- Floor of one screw-driven slide in a hand-set stage; the operator also reads the position on it. 3,000 a year.
- Datum: centre of the underside, x along the travel.
- Below: a flat support covering x ±20, with M3 threads at (0, -15.9) and (±10, 15.9). The slide must turn by about 10 mrad either way on it before it is tightened, with the slide fully assembled.
- Above: two end blocks, 8.5 mm thick and 40 mm wide, inner faces 101 mm apart. Each has M3 threads in its foot at x = ±54.75, y = ±16, open downwards.
- Two 7 mm rods run lengthwise above, at y = ±10.
- A carriage 34 mm long and 40 mm wide passes with its underside 8 mm above the datum.
- Reading: to 1 mm, over about 100 mm, at the front edge (y = -20), where the carriage's side is flush.
- M3 x 8 cap screws are standard here.

A plain 118 x 40 x 6 mm bar of 6061-T6 reaches under both end blocks and leaves 2 mm below the carriage.

Three 3.4 mm holes match the support's threads. They lie outside the rods, so a key passes down beside them once the carriage is wound away. The M3 screws have 0.2 mm of play at a radius of about 17.5 mm, which gives 11 mrad of squaring. Counterbores 3.3 mm deep sink the heads out of the carriage's way.

Four more holes, counterbored from below, hold the end blocks and leave the underside flush. In both sets 2.7 mm of metal stays under the head, so an M3 x 8 screw reaches 5.3 mm into its thread.

The scale is cut straight into the front edge: 101 V grooves, 0.2 mm deep and 1 mm apart. They are 2 mm long, 2.8 mm at the fives and 3.2 mm at the tens. It needs no separate rule and cannot shift. The bar is milled, engraved and black anodised, and the grooves are then filled white.

The model, in FreeCAD:

```python
"""Base."""

import FreeCAD as App
import Part
from FreeCAD import Vector

SLIDE_L, SLIDE_W, BASE_T = 118, 40, 6
BLOCK_T = 8.5
SCALE_L, TICK_DEPTH = 100, 0.2
TICK_1, TICK_5, TICK_10 = 2, 2.8, 3.2  # lengths of the scale's ticks; they are filled white after anodising
M3 = 3
CLEAR = {M3: 3.4}
COUNTERBORE_D = 6.2
COUNTERBORE_H = 3.3
FIX_X, FIX_Y = 10, 15.9
FIX_HOLES = [(0, -FIX_Y), (FIX_X, FIX_Y), (-FIX_X, FIX_Y)]
FOOT_Y = 16  # two screws from below hold each end block, which the carriage centres
FOOT_HOLES = [(i * (SLIDE_L - BLOCK_T) / 2, j * FOOT_Y) for i, j in ((1, 1), (-1, 1), (-1, -1), (1, -1))]


def tick_length(mm):
    return TICK_10 if mm % 10 == 0 else TICK_5 if mm % 5 == 0 else TICK_1


base = Part.makeBox(SLIDE_L, SLIDE_W, BASE_T, Vector(-SLIDE_L / 2, -SLIDE_W / 2, 0))

cutters = []
for x, y in FIX_HOLES + FOOT_HOLES:
    cutters.append(Part.makeCylinder(CLEAR[M3] / 2, BASE_T, Vector(x, y, 0)))
for x, y in FIX_HOLES:
    cutters.append(Part.makeCylinder(COUNTERBORE_D / 2, COUNTERBORE_H, Vector(x, y, BASE_T - COUNTERBORE_H)))
for x, y in FOOT_HOLES:
    cutters.append(Part.makeCylinder(COUNTERBORE_D / 2, COUNTERBORE_H, Vector(x, y, 0)))

for mm in range(SCALE_L + 1):  # V grooves down the front edge
    x, y = mm - SCALE_L / 2, -SLIDE_W / 2
    groove = Part.makePolygon([
        Vector(x + TICK_DEPTH, y, BASE_T),
        Vector(x, y + TICK_DEPTH, BASE_T),
        Vector(x - TICK_DEPTH, y, BASE_T),
        Vector(x, y - TICK_DEPTH, BASE_T),
        Vector(x + TICK_DEPTH, y, BASE_T),
    ])
    cutters.append(Part.Face(groove).extrude(Vector(0, 0, -tick_length(mm))))

result = base.cut(cutters)
Part.show(result)
```
